- Needed: the piece inside a prosthetic socket that spreads the pull of four screws over the plastic floor. Ten a year.
- Datum: the socket's inner floor, on the leg's axis. The floor is flat for 76 mm across, and a boss 31.4 mm in diameter stands 5 mm high in its middle.
- Screws: countersunk M6, 90 degrees, on a 36 mm square, going down into a steel adapter. Sleeves 9 mm outside stand round them, flush with the floor, and take the preload.
- A foam pad lies on top, with the stump on it, so nothing may stand proud.
- Load: a proof moment of 260 N m, which pulls the two far screws with about 3.1 kN each.
- It lies in sweat and is washed. The whole leg must stay light.

Sweat rules out plain steel and makes aluminium a risk under stainless screws. Titanium grade 2 stands it, and at about 62 g the ring weighs little more than half of one in stainless steel. It is turned, then drilled.

A ring is enough, because the boss fills the middle. The bore is 32 mm, 0.3 mm a side over the boss, which centres it. The outside is 70 mm. That puts the screws, 25.5 mm from the axis, midway across the ring, with almost 3 mm of metal on either side of each countersink.

The thickness is 5 mm. The countersinks are 13.4 mm wide and take 3.4 mm of it, so the heads lie flush and 1.6 mm of straight hole remains above the sleeves. The ring's inner and outer edges are bevelled by 0.5 mm, for the foam and for the hand that washes there.

The part in OpenSCAD (millimetres):

```openscad
// Anchor plate.

$fn = 192;

LEAD_IN = 0.5;
FOUR_HOLE = 36;
SOCKET_SCREW = 6;
ANCHOR_D = 70;
ANCHOR_BORE = 32;
ANCHOR_T = 5;

eps = 0.01;

function ring_section(inside, outside, height, edge = 0.3) =
    let (r0 = inside / 2, r1 = outside / 2)
    [
        [r0 + edge, 0], [r1 - edge, 0],
        [r1, edge], [r1, height - edge],
        [r1 - edge, height], [r0 + edge, height],
        [r0, height - edge], [r0, edge]
    ];

ANCHOR_SECTION = ring_section(ANCHOR_BORE, ANCHOR_D, ANCHOR_T, LEAD_IN);

// A through hole with a 90 degree countersink, down from z = 0.
module countersink_hole(radius, sink_radius, depth) {
    translate([0, 0, -depth - eps])
        cylinder(h = depth + 2 * eps, r = radius);
    translate([0, 0, -sink_radius])
        cylinder(h = sink_radius + eps, r1 = 0, r2 = sink_radius + eps);
}

difference() {
    rotate_extrude()
        polygon(ANCHOR_SECTION);

    for (x = [-1, 1], y = [-1, 1])
        translate([x * FOUR_HOLE / 2, y * FOUR_HOLE / 2, ANCHOR_T])
            countersink_hole(SOCKET_SCREW / 2 + 0.3, 1.12 * SOCKET_SCREW, ANCHOR_T);
}
```
